Two light apertures, 2.5 and 1 mm across and 5 mm apart, are to be moved in turn in front of a fibre, and must return to the same place when the piece carrying them is refitted. Measure from the midpoint between them, seen from the fibre with the stage upside down. The shuttle behind has a face 21 × 10 mm with a slot 4.5 mm wide and 9.5 mm long for the light, M1.6 threads 8 mm to the left and right, and two 2.5 mm pins, 6 mm to the left and right and 2.5 mm up, standing out 1 mm. The 2.5 mm aperture is on the right. A 0.5 mm clamping plate comes on top, and the fibre ends 1.4 mm from the shuttle's face. There is no load but the clamping; reflections are unwelcome. The yearly number is 120.

Both apertures go into one flat foil, so their 5 mm spacing is cut once and never adjusted.

I use 304 stainless, 0.2 mm thick and laser-cut. The edge is then only a fifth as deep as the small hole is wide and shades little of a slanting ray. With the clamping plate the stack is 0.7 mm, half the gap to the fibre. Blackening keeps light from bouncing between foil and fibre.

The outline matches the shuttle's face, 21 × 10 mm. The screw holes are 1.8 mm and only hold. The pins locate, through holes of 2.54 mm that leave 0.04 mm of play. Laser cutting can't hold that fit, so these two are drilled and reamed afterwards, with many foils in a pack between two plates that keep the thin edges from tearing.

The part in CadQuery (millimetres):

```python
"""Aperture foil."""

import cadquery as cq

CLEAR = {1.6: 1.8, 2: 2.4, 2.5: 2.9, 3: 3.4, 4: 4.5}  # ISO 273 medium
SLIP = 0.04  # added to the pin holes, so that the foil slips over its pins
DOWEL_D = 2.5
APERTURE_PITCH = 5
FOIL_L = 21
FOIL_W = 10
FOIL_T = 0.2
FOIL_SCREWS = (-8, 8)
FOIL_PINS = [(s * 6, 2.5) for s in (-1, 1)]
APERTURES = [(APERTURE_PITCH / 2, 2.5), (-APERTURE_PITCH / 2, 1)]  # x, d

foil = (
    cq.Workplane("XY")
    .rect(FOIL_L, FOIL_W)
    .extrude(FOIL_T)
    .edges("|Z")
    .fillet(1)
)

for x, d in APERTURES + [(s, CLEAR[1.6]) for s in FOIL_SCREWS]:
    foil = foil.cut(cq.Workplane("XY").center(x, 0).circle(d / 2).extrude(FOIL_T))

pins = (
    cq.Workplane("XY")
    .pushPoints(FOIL_PINS)
    .circle((DOWEL_D + SLIP) / 2)
    .extrude(FOIL_T)
)

result = foil.cut(pins)
```
